- Holds and insulates a potted mains circuit board inside an alternator's terminal box. Heights are from the mounting face.
- Mounting: four M5 bolts on 97 x 72 mm, into a sheet floor that may be slightly bowed.
- Board: 101.4 x 76.4 x 1.6 mm, centred on the bolts, with corners cut back to 5.6 mm radius about each bolt. Its underside lies at 7 mm. Solder tails reach 1.8 mm below it, but none within 1.5 mm of its edge.
- Liquid resin is poured to 11.6 mm and must rise round the board's edge. It then holds the board.
- At least 3 mm of solid insulation, resin included, is needed under the tails.
- Room: 130 x 95 mm in plan.
- Air at -25 to 55 °C, damp, engine vibration. The tray is never soldered.
- 20,000 a year.

This is an open dish that must not leak, so I mould it in one piece, in flame-retardant ABS, which is enough because no solder comes near.

The outside is 107 x 82 mm with 2.2 mm walls, which leaves 0.5 mm round the board for resin to rise. The rim stands at 15 mm, 3.4 mm over the resin, as a margin against spilling.

Fourteen ledges, 1.3 mm thick, carry the board at 7 mm. They reach about 1.1 mm under its edge, clear of the tails. Beneath the tails are 1.8 mm of resin and 2.2 mm of floor, 4 mm in all.

Each bolt passes through a full-height boss that ends in its own foot. The floor between the feet is raised 1.2 mm, so a sheet that bulges slightly between the bolts doesn't touch it. Walls have 0.5 degrees of draft. The bolt holes taper from 6 to 5.5 mm, so that the core that forms them pulls out upwards.

The part in CadQuery (millimetres):

```python
"""Tray."""

import cadquery as cq

DRAFT = 0.5
TRAY_L, TRAY_W, TRAY_H, WALL = 107, 82, 15, 2.2
BOSS_R, BOLT_HOLE = 5, 6
BOLTS = (TRAY_L - 2 * BOSS_R, TRAY_W - 2 * BOSS_R)
FOOT, FOOT_H = 14, 1.2
LEDGE_T, LEDGE_L = 1.3, 2.2
LEDGES_X, LEDGES_Y = (-38, -13, 13, 38), (-24, 0, 24)
BOARD_Z = 7


def tray_inside():
    """Plan of the room between walls and bosses."""
    return (
        cq.Sketch()
        .rect(TRAY_L - 2 * WALL, TRAY_W - 2 * WALL)
        .rarray(*BOLTS, 2, 2)
        .circle(BOSS_R, mode="s")
        .reset()
        .clean()
        .vertices()
        .fillet(0.5)
        .reset()
    )


top = cq.Workplane("XY", origin=(0, 0, TRAY_H))
floor = cq.Workplane("XY", origin=(0, 0, FOOT_H + WALL))

outline = cq.Sketch().rect(TRAY_L, TRAY_W).vertices().fillet(BOSS_R).reset()
tray = top.placeSketch(outline).extrude(-TRAY_H, taper=DRAFT)

for plane, length in (("XZ", TRAY_L), ("YZ", TRAY_W)):  # reliefs between the feet
    relief = (
        cq.Workplane(plane, origin=(0, 0, FOOT_H / 2))
        .placeSketch(cq.Sketch().trapezoid(length - 2 * FOOT, FOOT_H, 85))
        .extrude(TRAY_L, both=True)
    )
    tray = tray.cut(relief)

room = top.placeSketch(tray_inside()).extrude(FOOT_H + WALL - TRAY_H, taper=DRAFT)
tray = tray.cut(room)
tray = tray.edges(
    cq.selectors.BoxSelector(
        (-TRAY_L, -TRAY_W, FOOT_H + WALL - 0.1),
        (TRAY_L, TRAY_W, FOOT_H + WALL + 0.1),
    )
).fillet(0.3)

# ledges under the board
ledges_x = (
    floor.pushPoints([(x, s * (TRAY_W - WALL - LEDGE_L) / 2) for x in LEDGES_X for s in (-1, 1)])
    .rect(LEDGE_T, WALL + LEDGE_L - 1)
    .extrude(BOARD_Z - FOOT_H - WALL, taper=DRAFT)
)
ledges_y = (
    floor.pushPoints([(s * (TRAY_L - WALL - LEDGE_L) / 2, y) for y in LEDGES_Y for s in (-1, 1)])
    .rect(WALL + LEDGE_L - 1, LEDGE_T)
    .extrude(BOARD_Z - FOOT_H - WALL, taper=DRAFT)
)
tray = tray.union(ledges_x).union(ledges_y)

# for M5 bolts
bolt_holes = (
    top.rarray(*BOLTS, 2, 2)
    .circle(BOLT_HOLE / 2)
    .extrude(-TRAY_H, taper=2 * DRAFT)
)
result = tray.cut(bolt_holes)
```
